Everything a small servo delivers, 0.74 N m at stall, goes through this shaft to a horn, whose rod pulls sideways with up to 99 N at height 19.2. Height 0 is the underside of the lower of two ball bearings, 6 x 10 x 2.5; the upper starts at 10.15. A ten-tooth pinion, module 0.4, shift +0.4, drives the shaft at 7.8 mm centres and 2.9 : 1, with teeth from 2.8 to 6.1. Above them, on the pinion's axis, a wheel 10.26 mm across turns from 6.1 to 7.7 and may rise by 0.15. The housing is 12.8 mm wide inside. On top the horn needs a 25-tooth, 6 mm spline from 14.4 to 17.6 and an M3 thread; below, a sensor's flatted peg, 3.38 across, 3.03 over its flat and 4 long, is bonded in, with its shoulder at height -0.3. The yearly need is 20,000.

Wheel, shaft and spline are one piece, so no joint adds play or slips at 0.74 N m. It is metal injection moulded in 16MnCr5, because spline, necked shaft and flatted socket come out of the mould. The thread is tapped, wheel teeth are hobbed, and after hardening both bearing seats are ground to 6.006 mm, a light press.

The wheel has 29 teeth and is 12.1 mm across, inside the 12.8 mm room. It sits low between the bearings, with a 2.9 mm face. The neighbouring wheel reaches within 7.8 - 5.13 = 2.67 mm of the axis, so the shaft is necked to 5.0 mm there and clears it by 0.17. With a 2.5 mm hole through it, the neck sees about 32 MPa in torsion at stall.

Shoulders of 6.8 mm bear on the inner rings only. The socket below is 3.4 mm with a flat, 4.2 deep. A notch in the spline's end marks mid travel.

The part in build123d (millimetres):

```python
"""Output gear. The wheel's underside is z = 0, which is height 2.85 over the lower bearing's underside; the heights among the constants count from the case's underside, 19.3 below that bearing. With stock, and with hole at HORN_TAP_D, it is the blank: the wheel has no teeth yet, and bearing seats and spline tips are still to be ground."""

import math
from build123d import *

EDGE_R = 0.2
FLOOR = 1
SHIFT = 0.4
PRESSURE_ANGLE = 20
FINE, COARSE = 0.3, 0.4  # the first meshes would be 0.2 to 0.25, but the finest hob is 0.3
MESHES = [(FINE, 29), (FINE, 32), (FINE, 32), (FINE, 33), (COARSE, 29)]
BACKLASH = [0.055, 0.05, 0.05, 0.01, 0.01]  # of each mesh; with the play in bores and bearings it comes to 0.49 deg at the horn
PINION_THINNING = 0.005
LEAD_IN = 0.3
FINE_LEAD_IN = 0.1
OUTPUT_Z, OUTPUT_FACE, HUB_D = 22.15, 2.9, 6.8
WAIST_D, WAIST_TOP, HUB_H = 5, 27.5, 0.9  # the shaft is necked where the fourth wheel passes
BEARING, LOWER_BEARING_Z, UPPER_BEARING_Z = (6, 10, 2.5), 19.3, 29.45  # bore, outside, width
STEEL_PRESS = 0.006
JOURNAL_D, SHAFT_END = BEARING[0] + STEEL_PRESS, LOWER_BEARING_Z - LEAD_IN
SPLINE_TEETH, SPLINE_D, SPLINE_ROOT_D, SPLINE_LAND = 25, 6, 5.4, 0.15  # H25T servo spline
SPLINE_FOOT, SPLINE_TIP = 32.7, 36.9
INDEX_W, INDEX_DEPTH = 0.3, 0.2  # the notch in the spline's end marks the middle of the travel
HORN_THREAD, HORN_TAP_D, HORN_THREAD_L = 3, 2.5, 5.5  # M3
KEY_D, KEY_FLAT, KEY_L = 3.4, 3.05, 4  # the flatted socket of the magnet carrier


def level(z):
    return Plane.XY.offset(z)


def polar(radius, angle):
    return radius * math.cos(angle), radius * math.sin(angle)


def tip_radius(module, teeth, shift):
    return module * (teeth / 2 + 1 + shift)


def gear_outline(module, teeth, shift, thinning=PINION_THINNING, tip=None, root=None):
    """Involute spur teeth, the first on +x; tip and root cut them short."""
    pressure = math.radians(PRESSURE_ANGLE)
    pitch = module * teeth / 2
    base = pitch * math.cos(pressure)
    tip, root = tip or tip_radius(module, teeth, shift), root or pitch - module * (1.25 - shift)

    def flank(radius, side):
        roll = math.acos(min(base / radius, 1))
        half = (math.pi / 2 + 2 * shift * math.tan(pressure)) / teeth - thinning / (2 * pitch)
        return polar(radius, side * (half + math.tan(pressure) - pressure - math.tan(roll) + roll))

    with BuildSketch(mode=Mode.PRIVATE) as tooth:
        with BuildLine():
            for side in (1, -1):
                Line(flank(root / 2, side), flank(base, side))
                ThreePointArc(flank(base, side), flank((base + tip) / 2, side), flank(tip, side))
            ThreePointArc(flank(tip, 1), (tip, 0), flank(tip, -1))
            Line(flank(root / 2, 1), flank(root / 2, -1))
        make_face()
    with BuildSketch(mode=Mode.PRIVATE) as gear:
        Circle(root)
        with PolarLocations(0, teeth):
            add(tooth.sketch)
    return gear.sketch


def wheel_outline(mesh):
    return gear_outline(*MESHES[mesh], -SHIFT, BACKLASH[mesh] - PINION_THINNING)


def spline_outline(stock=0):
    """Vee grooves in a round, with a tooth on +x."""
    tip, root = SPLINE_D / 2, SPLINE_ROOT_D / 2
    flank = math.pi * tip / SPLINE_TEETH - SPLINE_LAND  # how much a groove widens on each side
    with BuildSketch(mode=Mode.PRIVATE) as spline:
        Circle(tip + stock)
        with PolarLocations(root, SPLINE_TEETH, start_angle=180 / SPLINE_TEETH):
            Polygon((0, SPLINE_LAND / 2), (0, -SPLINE_LAND / 2), (2 * (tip - root), -SPLINE_LAND / 2 - 2 * flank),
                    (2 * (tip - root), SPLINE_LAND / 2 + 2 * flank), align=None, mode=Mode.SUBTRACT)
    return spline.sketch


def flatted(diameter, across, gap=0):
    """A round with a flat on +x, and a gap all round it."""
    with BuildSketch(mode=Mode.PRIVATE) as shaft:
        Circle(diameter / 2 + gap)
        with Locations((across - diameter / 2 + gap, 0)):
            Rectangle(diameter, 2 * diameter, align=(Align.MIN, Align.CENTER), mode=Mode.SUBTRACT)
    return shaft.sketch


def turned(*corners):
    """A body of revolution about z through (radius, z) corners."""
    with BuildPart(mode=Mode.PRIVATE) as body:
        with BuildSketch(Plane.XZ):
            Polygon(*corners, align=None)
        revolve(axis=Axis.Z)
    return body.part


def seat(diameter, mouth, bottom, lead=FINE_LEAD_IN):
    """The room of a straight seat with a lead-in at its mouth."""
    way = math.copysign(lead, bottom - mouth)
    return turned((0, mouth), (diameter / 2 + lead, mouth), (diameter / 2, mouth + way), (diameter / 2, bottom), (0, bottom))


stock = 0
hole = HORN_THREAD

journal, hub, waist = JOURNAL_D / 2 + stock, HUB_D / 2, WAIST_D / 2
end, lower_shoulder, waist_top, shoulder, spline_foot, tip = (z - OUTPUT_Z for z in (
    SHAFT_END, LOWER_BEARING_Z + BEARING[2], WAIST_TOP, UPPER_BEARING_Z, SPLINE_FOOT, SPLINE_TIP))
with BuildPart() as gear:
    with BuildSketch(level(spline_foot)):
        add(spline_outline(stock))
    extrude(amount=tip - spline_foot)
    add(turned((0, spline_foot), (SPLINE_D, spline_foot), (SPLINE_D / 2 + FINE_LEAD_IN, tip - LEAD_IN - EDGE_R), (SPLINE_ROOT_D / 2 - FINE_LEAD_IN, tip), (0, tip)), mode=Mode.INTERSECT)
    with BuildSketch(level(tip)):
        Rectangle(SPLINE_D, INDEX_W, align=(Align.MIN, Align.CENTER))
    extrude(amount=-INDEX_DEPTH, mode=Mode.SUBTRACT)
    # The wheel, and the shaft with a shoulder for each bearing
    with BuildSketch():
        if stock:
            Circle(tip_radius(*MESHES[4], -SHIFT))
        else:
            add(wheel_outline(4))
    extrude(amount=OUTPUT_FACE)
    add(turned((0, end), (journal - LEAD_IN, end), (journal, end + LEAD_IN), (journal, lower_shoulder), (hub, lower_shoulder), (hub, 0),
               (waist + EDGE_R, OUTPUT_FACE), (waist, OUTPUT_FACE + EDGE_R), (waist, waist_top), (hub, shoulder - HUB_H), (hub, shoulder),
               (journal, shoulder), (journal, spline_foot), (0, spline_foot)))
    # Socket of the magnet carrier, and the horn screw's thread
    with BuildSketch(level(end)):
        add(flatted(KEY_D, KEY_FLAT))
    extrude(amount=KEY_L + EDGE_R, mode=Mode.SUBTRACT)
    add(turned((0, end), (KEY_D / 2 + LEAD_IN, end), (HORN_TAP_D / 2, end + LEAD_IN + (KEY_D - HORN_TAP_D) / 2), (0, end + FLOOR)), mode=Mode.SUBTRACT)
    add(seat(HORN_TAP_D, tip, end, LEAD_IN), mode=Mode.SUBTRACT)
    with Locations(level(tip)):
        Hole(hole / 2, HORN_THREAD_L)

result = gear.part
```
